Where a drone's landing leg bolts on, something must hold the two frame plates apart and lead the leg's moment into both. The plates are 2 mm thick and their inner faces are 32 mm apart. Measured from the aircraft's centreline, two M4 screws pass down through both plates at 91 mm, 7.5 mm to either side of the leg's middle, into the leg below; two 3 mm dowels stand 6 mm up out of the lower plate at 98.5 mm, 8 mm to either side. There is room from 85 mm, where a speed controller ends, to the plates' edge at 102 mm. In a hard landing on its front end, the skid pushes up with 150 N, 222 mm out and 163 mm ahead of the leg's middle. Two go in each aircraft, 200 a year.

The skid's push acts 128 mm outboard of the part's middle, which makes 150 × 0.128 = 19.2 N m, and 163 mm ahead of it, which makes 150 × 0.163 = 24.5 N m. The two moments are square to each other and add up to 31.1 N m. Between plates whose mid-planes are 34 mm apart that becomes a pair of forces of about 915 N. Separate thin spacers on the screws would leave the joint free to lean, so I use one solid block that both screws clamp.

It is milled from 6061-T6 bar, 16 × 26 mm and 32 mm high, with 3 mm corner radii, and anodised black. The broad ends give it a stiff footing on both plates.

The M4 screws pass through 4.5 mm holes. The dowels enter 3.1 mm holes, so the block drops over them by hand and stands in place while the upper plate is closed. A 7 mm hole between the four takes out about 3 g and leaves at least 2.5 mm of metal around it. The net section is still about 320 mm².

The part in CadQuery (millimetres):

```python
"""Leg post. The origin is the middle of its foot on the lower plate, 94 mm from the aircraft's centreline; x points outboard and z up."""

import cadquery as cq

CLEAR = {3: 3.4, 4: 4.5}
DOWEL_SLIP = 3.1
FRAME_GAP = 32
FRAME_SIDE = (102, 48)
LEG_T = 26
ROOT_X = 101
ROOT_SCREWS = (10, 7.5)
LEG_POST_SIZE = (16, LEG_T)
LEG_POST_HOLE = 7
LEG_DOWEL_AT = (4.5, 8)
LEG_POST_X = FRAME_SIDE[0] - LEG_POST_SIZE[0] / 2


def root_holes(outward):
    return [(side * (ROOT_X + outward * ROOT_SCREWS[0]), y * ROOT_SCREWS[1]) for side in (1, -1) for y in (1, -1)]


height = FRAME_GAP
dowel_hole = DOWEL_SLIP

result = (
    cq.Workplane("XY")
    .rect(*LEG_POST_SIZE)
    .extrude(height)
    .edges("|Z")
    .fillet(3)
    .faces(">Z")
    .workplane(origin=(0, 0, 0))
    .pushPoints([(x - LEG_POST_X, y) for x, y in root_holes(-1) if x > 0])
    .hole(CLEAR[4])
    .pushPoints([(2, 0)])
    .hole(LEG_POST_HOLE)
    .pushPoints([LEG_DOWEL_AT, (LEG_DOWEL_AT[0], -LEG_DOWEL_AT[1])])
    .hole(dowel_hole)
)
```
